Design the lid of a small watertight box that holds a motor control board on a robot's arm.

- Box rim: 126 x 72 mm outside, corners of 6 mm radius. The lid lands on it metal to metal.
- M4 threads in the corners, ±57 and ±30 mm from the middle.
- A foam seal lies in a rebate inside the screws. It is 3 mm thick, squeezed to 2 mm, and pushes the lid up with 0.25 N per mm of its length. Between screws the lid may lift no more than 0.15 mm.
- A camera hood covers the box, with 59.5 mm free above the rim, so the lid sees damp and spray but no knocks.
- It comes off only to change the board.
- Quantity: 40 a year.

With only four screws, the long sides span 114 mm against the seal's push, and that sets the thickness. Taking half the lid's width as a beam in 3 mm sheet, it lifts 5wL⁴/384EI = 5 x 0.25 x 114⁴ / (384 x 70,000 x 81) = 0.10 mm. In 2 mm sheet the same sum gives 0.33 mm, too much. So 3 mm saves extra screws along the sides.

The rest follows the box: 126 x 72 mm with 6 mm corners and four 4.5 mm holes. It stays a flat plate, because the rim already sets the seal's squeeze and a folded edge would add nothing.

5052 aluminium resists the damp. It is cut by laser, tumbled to take off the sharp edges, and painted.

CAD program (FreeCAD, mm):

```python
"""Hood box lid."""

import FreeCAD as App
import Part
from FreeCAD import Vector

Z = Vector(0, 0, 1)
SIDES = (-1, 1)  # either side of the middle, in x and in y
CLEAR = {3: 3.4, 4: 4.5, 5: 5.5, 6: 6.6, 8: 9, 10: 11}
LID_T = 3
BOX_CORNER = 6
HOOD_BOX = (126, 72)


def rod(d, start, direction, length):
    return Part.makeCylinder(d / 2, length, start, direction)


def corners(size, edge):
    return [(a * (size[0] / 2 - edge), b * (size[1] / 2 - edge)) for a in SIDES for b in SIDES]


size = HOOD_BOX

plate = Part.makeBox(size[0], size[1], LID_T, Vector(-size[0] / 2, -size[1] / 2, 0))
upright = [e for e in plate.Edges if e.BoundBox.ZLength > LID_T / 2]
plate = plate.makeFillet(BOX_CORNER, upright)
plate = plate.cut([rod(CLEAR[4], Vector(*p, 0), Z, LID_T) for p in corners(size, BOX_CORNER)])

result = plate
Part.show(result)
```
